The encoder end of a motor needs a lid that can come off for service and keeps dust out.

From the centre of the housing's rear face: the housing is 57.2 mm square, with an opening 48 mm square and R10 corners. Four tapped 4-40 holes lie on a 50.8 mm square. A rubber gasket 2 mm wide surrounds the opening and stands 0.2 mm proud. Squeezed flat, it pushes back with about 1 N per mm of length. The encoder's cap ends 1.9 mm below the face.

The lid is the part that people see and handle, so it needs a coloured finish and no sharp edges. Up to 19 mm is free behind the housing, screw heads included. Make 1,000 a year.

The face is flat and the encoder stays below it, so a flat plate will do: 57.2 mm square, laser-cut from 5052 sheet, with no tool to pay for.

Thickness comes from the gasket, which bows the plate between screws 50.8 mm apart. Taking a 15 mm strip of 3 mm plate along one side, 50 N bows it by 5 × 50 × 50.8³ / (384 × 70,000 × 33.75) = 0.04 mm. The gasket's 0.2 mm squeeze covers that. A 1.5 mm plate is an eighth as stiff and would give up more than half of the squeeze.

Four holes are drilled 3.4 mm, which leaves room for powder coat round the 2.84 mm screws. The corners are R1 and the outer edge is rounded to 0.4 mm. The plate is tumbled before it is coated yellow.

The part in CadQuery (millimetres):

```python
"""Rear cover."""

import cadquery as cq

FRAME = 57.2
COVER_T, COVER_CORNER, COVER_BLEND, COVER_SCREW_SQUARE = 3, 1, 0.4, 50.8
COVER_HOLE = 3.4  # with room for the powder coat

result = (
    cq.Workplane("XY")
    .box(FRAME, FRAME, COVER_T, centered=(True, True, False))
    .edges("|Z")
    .fillet(COVER_CORNER)
    .faces(">Z")
    .edges()
    .fillet(COVER_BLEND)
    .faces(">Z")
    .workplane(origin=(0, 0, COVER_T))
    .rarray(COVER_SCREW_SQUARE, COVER_SCREW_SQUARE, 2, 2)
    .hole(COVER_HOLE)
)
```
